Design the trigger of an air gun, which one finger pulls to push a valve stem inward.

Measure from the pivot's axis. The body's lug there is 9 mm thick and takes a 4 mm pin. Ahead of the pivot the lug has a stop face that looks down; its plane passes 1 mm above the pivot's axis and falls 4 degrees toward the front. The trigger must meet it when it swings 8 degrees forward of its shut place, and not before. The stem's axis passes 13.6 mm below the pivot, and slopes down toward the front at 25 degrees. The stem is a 3.5 mm rod with a ball end. Measured along its axis, that end stands 7.7 mm ahead of the pivot when shut and must go 3 mm inward. The hexagon that guides the stem is 16 mm across its corners, and its face lies 5.6 mm behind the pivot on the same axis: keep clear of it.

The stem pushes back with about 32 N at 6 bar and 47 N at 10. The finger should feel no more than 20 N at 6 bar. Bare and gloved hands will use it, in a dusty shop. Quantity: 20,000 a year.

The finger force sets the length. The stem bears on the web about 15 mm below the pivot, so a finger 35 mm down has a leverage of 2.3 at the start of the pull: 32 N becomes 14 N, before friction. From 34 mm down the web curls forward on a 28 mm radius and ends about 49 mm down, which keeps the finger low.

At 20,000 a year a strip pressing suits it: 1.2 mm DC01 steel, blanked, formed into a channel, pierced through both ears and nickel plated. One thickness gives a smooth front, two ears and stiff sides.

The channel is 12.2 mm wide outside and 9.8 inside, which leaves 0.4 mm each side of the lug. The web ends 1 mm above the pivot, where its top edge meets the lug's stop. The pivot holes are 4.2 mm. The cheeks are only 6.5 mm deep beside the stem, so they stay clear of the hexagon.

The steel isn't hardened, so the place where the ball rubs will wear first.

The part in CadQuery (millimetres):

```python
"""Trigger. Its origin is on the pivot's axis, with x forward and z up the web.

On the gun, with the valve shut, it is turned 12 degrees about the pivot, its foot toward the rear.
"""

from math import cos, radians, sin
import cadquery as cq

PIVOT_HOLE = 4.2
TRIGGER_T = 1.2
TRIGGER_W = 12.2
TRIGGER_R = 2.5
WEB_X, WEB_TOP, EAR_R, CHEEK = 5.7, 1, 5.3, 6.5
CURL_Z, CURL_R, CURL_ANGLE = -34, 28, 32


def make_channel(inset=0, depth=14, past=0):
    """The solid that fills the trigger's channel, inset from its outer skin."""
    half, front = TRIGGER_W / 2 - inset, WEB_X - inset
    radius = TRIGGER_R - inset
    section = (
        cq.Workplane("XY", origin=(0, 0, CURL_Z))
        .moveTo(front - depth, -half)
        .lineTo(front - radius, -half)
        .tangentArcPoint((front, radius - half), relative=False)
        .lineTo(front, half - radius)
        .tangentArcPoint((front - radius, half), relative=False)
        .lineTo(front - depth, half)
        .close()
    )
    straight = section.extrude(EAR_R - CURL_Z + 1 + past)
    curl = section.toPending().revolve(
        CURL_ANGLE + 2 * past, (WEB_X + CURL_R, 0, 0), (WEB_X + CURL_R, -1, 0)
    )
    return straight.union(curl)


def on_curl(angle, depth):
    return (
        WEB_X + CURL_R - (CURL_R + depth) * cos(radians(angle)),
        CURL_Z - (CURL_R + depth) * sin(radians(angle)),
    )


heel, tip = (WEB_X - CHEEK, CURL_Z + 8), on_curl(CURL_ANGLE, TRIGGER_T + 0.6)
outline = (
    cq.Workplane("XZ")
    .moveTo(*tip)
    .lineTo(*on_curl(CURL_ANGLE, -5))
    .lineTo(WEB_X + 5, WEB_TOP)
    .lineTo(WEB_X - CHEEK, WEB_TOP)
    .lineTo(*heel)
    .spline(
        [on_curl(CURL_ANGLE / 2, 3.2), tip],
        tangents=[(0, -1), (0.6, -0.8)],
        includeCurrent=True,
    )
    .close()
    .extrude(TRIGGER_W, both=True)
)
ears = cq.Workplane("XZ").circle(EAR_R).extrude(TRIGGER_W, both=True)

trigger = (
    make_channel(past=1)
    .cut(make_channel(TRIGGER_T, past=2))
    .intersect(outline.union(ears))
    .cut(
        cq.Workplane("XY", origin=(0, 0, WEB_TOP))
        .box(4 * WEB_X, TRIGGER_W - 2 * TRIGGER_T, 10, centered=(True, True, False))
    )
    .cut(cq.Workplane("XZ").circle(PIVOT_HOLE / 2).extrude(TRIGGER_W, both=True))
)

result = trigger
```
